Each flank of a robot's forearm has an opening at the wrist end. A belt drive runs in one, a moving cable loop in the other. Both must be closed against coolant spray, IP65. Two per robot, 800 a year.

Datum: the wrist pivot; x toward the tool, y up, z outward from a flat seat 52 mm from the forearm's middle.
- Seven M3 threads, 5.8 mm deep, in each seat: (38.5, 0), (4, ±39), (−81, ±49.5), (−148.5, ±50.5).
- The seat ends at x = −155.8; the forearm's skin carries on behind it.
- The opening in the seat has a round end of 34.5 mm radius about the pivot and widens to 90 mm at x = −143, where it ends.
- The forearm's skin is round-ended at the tool and reaches z = 15. The surface must continue it.
- Belt drive: up to z = 10, within 13 mm of the centreline, from x = −133 to 13.
- The cable loop stands no higher than the belt drive.
- The forearm may be 150 mm wide in all, so nothing beyond z = 23.

The forearm is symmetrical about its centreline, and so are the screw positions. One pattern can therefore serve both flanks, and the shape is kept symmetrical for that.

Skin and hollow are both curved, so the cover is sand cast in A356 and then faced, rebated and drilled. It rises 15 mm, level with the forearm's skin. A 3.5 mm wall leaves 11.5 mm inside, 1.5 mm more than the belt drive needs. That is tight, but a thicker cover would stand out of the skin.

The hollow is a long window with a round end of 34.5 mm radius at the pivot and a 90 mm height behind it. Metal stays round the screws, and 7 mm recesses sink the heads to 5 mm above the seat. A pattern with sides square to the seat tears the sand, so the hollow's sides and the metal round the screws have 2° of draft. This narrows the hollow by 0.4 mm a side at its roof and leaves its mouth as it is.

A rebate 1.3 mm deep and 5.5 mm wide round the hollow squeezes 2 mm foam, while the rim outside it seats on the forearm.

The part in CadQuery (millimetres):

```python
"""Forearm cover."""

import math
import cadquery as cq

FOREARM = 425
RUNNING_GAP = 1
DRAFT = 0.02  # slope of the outer cast walls from the parting
HOLLOW_DRAFT = 0.035  # slope of the hollow's sides, 2 degrees, so that the pattern leaves the sand whole
FOAM_W = 5.5
REBATE = 1.3
CLEARANCE = {3: 3.4, 4: 4.5, 5: 5.5, 6: 6.6}
COVER_WALL = 3.5
COVER_GRIP = {4: 4, 3: 5}
NECK = 104.5
FOREARM_ROWS = [(NECK + RUNNING_GAP, -59, 59, 59, 2), (120, -60, 60, 61, 2.3), (145, -62, 62, 64, 2.9), (185, -63, 63, 66, 3.8), (240, -63, 63, 67, 4.6),
                (300, -62, 62, 67, 5), (355, -60, 60, 67, 5), (395, -56, 56, 67, 5), (FOREARM, -50, 50, 67, 5), (445, -42, 42, 66, 4.8),
                (459, -33, 33, 64, 4.4), (468, -23, 23, 59, 3.8), (473, -14, 14, 50, 3.2), (475.5, -5, 5, 32, 2.6)]
FOREARM_SEAT = 52
FOREARM_SEAM = 270
FOREARM_WINDOW = (282, 45, 34.5)  # rear edge measured from the elbow, half height there, radius round the wrist pivot
FOREARM_SCREWS = [(38.5, 0), *((x, y * s) for x, y in ((4, 39), (-81, 49.5), (-148.5, 50.5)) for s in (1, -1))]


def sin(angle):
    return math.sin(math.radians(angle))


def cos(angle):
    return math.cos(math.radians(angle))


def girth(x, y0, y1, half, fullness):
    """The section of a link at x: a superellipse from y0 to y1, half wide to each side of the parting plane."""
    steps, power = 12, 2 / fullness
    swell, lead = 3 / (2 + cos(180 / steps)), math.pi / steps / 3
    circle = [(1, 0), (1, lead), *((swell * round(cos(180 * k / steps), 12), swell * sin(180 * k / steps)) for k in range(1, steps)), (-1, lead), (-1, 0)]
    poles = []
    for c, s in circle:
        rise = s ** power
        poles.append(((y0 + y1) / 2 + math.copysign(abs(c) ** power, c) * ((y1 - y0) / 2 - DRAFT * half * rise), half * rise))
    knots = [0, 0, 0, *range(steps + 1), steps, steps, steps]
    edges = []
    for side in (1, -1):
        p = [cq.Vector(x, y, z * side) for y, z in poles[::side]]
        points = []  # where the cubic B-spline of these poles passes its knots
        for k in range(steps + 1):
            a, b, c = p[k:k + 3]
            u0, u1, t, u3, u4 = knots[k + 1:k + 6]
            ab = a + (b - a) * ((t - u0) / (u3 - u0))
            bc = b + (c - b) * ((t - u1) / (u4 - u1))
            points.append(ab + (bc - ab) * ((t - u1) / (u3 - u1)))
        tangents = [(p[1] - p[0]) * 3, (p[-1] - p[-2]) * 3]
        edges.append(cq.Edge.makeSpline(points, tangents=tangents, parameters=[float(k) for k in range(steps + 1)], scale=False))
    return cq.Wire.assembleEdges(edges)


def forearm_window(grow=0):
    rear, half, r = FOREARM_WINDOW
    x, y = (r + grow) * cos(86), (r + grow) * sin(86)
    window = (
        cq.Workplane()
        .moveTo(x, -y)
        .threePointArc((r + grow, 0), (x, y))
        .lineTo(rear - FOREARM - grow, half + grow)
        .lineTo(rear - FOREARM - grow, -half - grow)
        .close()
    )
    return window.val().fillet2D(9 + grow, window.vertices("<X").vals())


def forearm_cover_shape(skin):
    length = FOREARM - FOREARM_SEAM
    top = length - DRAFT * 30
    ahead_of_seam = (
        cq.Workplane("XZ")
        .polyline([(-length, 0), (length, 0), (top, 30), (-top, 30)])
        .close()
        .extrude(100, both=True)
    )
    return skin.translate((-FOREARM, 0, -FOREARM_SEAT)).intersect(ahead_of_seam)


def forearm_cover_room(skin):
    z0, z1 = -3, 30
    hollow = cq.Solid.makeLoft([forearm_window(-HOLLOW_DRAFT * z).moved(cq.Location(cq.Vector(0, 0, z))) for z in (z0, z1)], True)
    room = skin.translate((-FOREARM, 0, -FOREARM_SEAT - COVER_WALL)).intersect(cq.Workplane(obj=hollow))
    for x, y in FOREARM_SCREWS:  # the metal round each screw widens toward the roof
        boss = cq.Solid.makeCone(11 / 2 + HOLLOW_DRAFT * z0, 11 / 2 + HOLLOW_DRAFT * z1, z1 - z0, cq.Vector(x, y, z0))
        room = room.cut(cq.Workplane(obj=boss))
    return room


def make_forearm_cover():
    skin = cq.Workplane(obj=cq.Solid.makeLoft([girth(*row) for row in FOREARM_ROWS]))
    rebate = cq.Workplane().newObject([forearm_window()]).toPending().offset2D(FOAM_W).extrude(REBATE, both=True)
    height = 14
    return (
        forearm_cover_shape(skin)
        .cut(forearm_cover_room(skin))
        .cut(rebate)
        .copyWorkplane(cq.Workplane("XY", origin=(0, 0, height)))
        .pushPoints(FOREARM_SCREWS)
        .cboreHole(CLEARANCE[3], 7, height - COVER_GRIP[3])
    )


result = make_forearm_cover()
```
